A robot's elbow needs a soft end stop for both directions, in one piece on top of the upper arm's motor box. Measured from the elbow axis, x forward and z along the arm, the box's roof rises from (-28, -80) to (17, -65) mm. A shoulder screw 8 mm thick stands across the arm at (2, -59), and its head leaves 25 mm to the arm's side wall. The elbow runs about 2.5 mm clear of that wall. Folded, the elbow's underside arrives on the line from (19, -60) to (14, -44); stretched, its back arrives on the line from (6, -45) to (-30, -68). The drive can push with 82 N m. Grease may reach the piece, and 1,500 are used a year.

The two arriving faces and the roof almost draw the piece: a wedge with a short steep front and a long slope behind. Both faces lie along the elbow on contact. Their draft leaves a gap of 0.4 mm toward the screw's head, which closes as the rubber gives, so it is pressed over all that the elbow covers.

Folded, the drive pushes at about 54 mm from the axis, so with 82 / 0.054 = 1.5 kN. The elbow covers 22.5 mm of the width, and on a flat about 15 mm long that is 4.5 MPa, which hard NBR bears, and NBR stands grease. Stretched, the push goes mostly into the box's roof. Folded, it runs along the roof, and 1,500 N × 13.8 mm bends the screw with about 410 MPa.

It is 25 mm wide, just what the screw's head leaves. The 7.8 mm hole grips the 8 mm shoulder. The piece is compression-moulded with 1° of draft from its seating face, where the mould parts, and its corners are rounded by 1.5 mm.

The part in FreeCAD (millimetres):

```python
"""Elbow buffer. The origin is on the shoulder axis, 310 mm below the elbow's; the arm's side wall lies at y = 44."""

import math
import FreeCAD as App
import Part
from FreeCAD import Vector


def moved(spots, u, v):
    return [(a + u, b + v) for a, b in spots]


def swung(spots, degrees):
    """Spots (x, z) turned about y."""
    cos, sin = math.cos(math.radians(degrees)), math.sin(math.radians(degrees))
    return [(x * cos + z * sin, z * cos - x * sin) for x, z in spots]


UPPER_ARM = 310
J3_IN_ARM = [(0, UPPER_ARM)]
DRAFT = 1
ARM_INNER = 44
WEB_TOP = ((-90, 212), (40, 254))
BUFFER_MEETS = {"J2": (-120.2, 120.2), "J3": (-2, 164.3)}
BUFFER_SCREWS, BUFFER_WIDTH = [(0, 74), (2, 251)], 25
SHOULDER_SCREW = (8, 30, 6, 11)
BUFFER_FRONT, BUFFER_REAR = [(63, 2), (46, 2)], [(-45.4, -4), (-67.1, 32)]  # the elbow's underside and back, from its axis J3, with J3 at 90 degrees


def outline(corners, level, inset=0):
    """Lines and arcs counterclockwise round convex corners (x, z, r) at y = level, drawn `inset` further in."""
    normals = [math.atan2(b[1] - a[1], b[0] - a[0]) - math.pi / 2
               for a, b in zip(corners, corners[1:] + corners[:1])]
    arcs = []
    for k, (x, z, r) in enumerate(corners):
        turn = (normals[k] - normals[k - 1]) % math.tau
        middle = normals[k - 1] + turn / 2
        back = r / math.cos(turn / 2)
        x, z = x - back * math.cos(middle), z - back * math.sin(middle)
        r -= inset
        arcs.append([Vector(x + r * math.cos(t), level, z + r * math.sin(t)) for t in (normals[k - 1], middle, normals[k])])
    edges = []
    for a, b in zip(arcs, arcs[1:] + arcs[:1]):
        edges += [Part.Arc(*a).toShape(), Part.LineSegment(a[2], b[0]).toShape()]
    return Part.Wire(edges)


def slab(corners, start, end):
    """An outline drawn along y from start to end with draft."""
    taper = abs(end - start) * math.tan(math.radians(DRAFT))
    return Part.makeLoft([outline(corners, start), outline(corners, end, taper)], True, True)


BOX_LEAN = 2 * ARM_INNER * math.tan(math.radians(DRAFT))  # the motor box's draft lowers its roof by this at the arm's side wall


def buffer_moulding(corners, screw):
    body = slab([(x, z, 1.5) for x, z in corners], ARM_INNER, ARM_INNER - BUFFER_WIDTH)
    x, z = screw
    core = Part.makeCylinder((SHOULDER_SCREW[0] - 0.2) / 2, BUFFER_WIDTH + 2, Vector(x, ARM_INNER + 1, z), Vector(0, -1, 0))
    return body.cut(core)


def elbow_buffer_moulding():
    """A wedge on the motor box; the elbow's underside meets its front, and the elbow's back its slope."""
    (x0, z0), (x1, z1) = WEB_TOP
    slope = (z1 - z0) / (x1 - x0)
    stretched, folded = BUFFER_MEETS["J3"]
    faces = moved(swung(BUFFER_FRONT, folded - 90) + swung(BUFFER_REAR, stretched - 90), *J3_IN_ARM[0])
    foot = [(x, z0 + slope * (x - x0) - BOX_LEAN * math.hypot(1, slope)) for x in (-28, 17)]
    return buffer_moulding(foot + faces, BUFFER_SCREWS[1])


result = elbow_buffer_moulding()
Part.show(result)
```
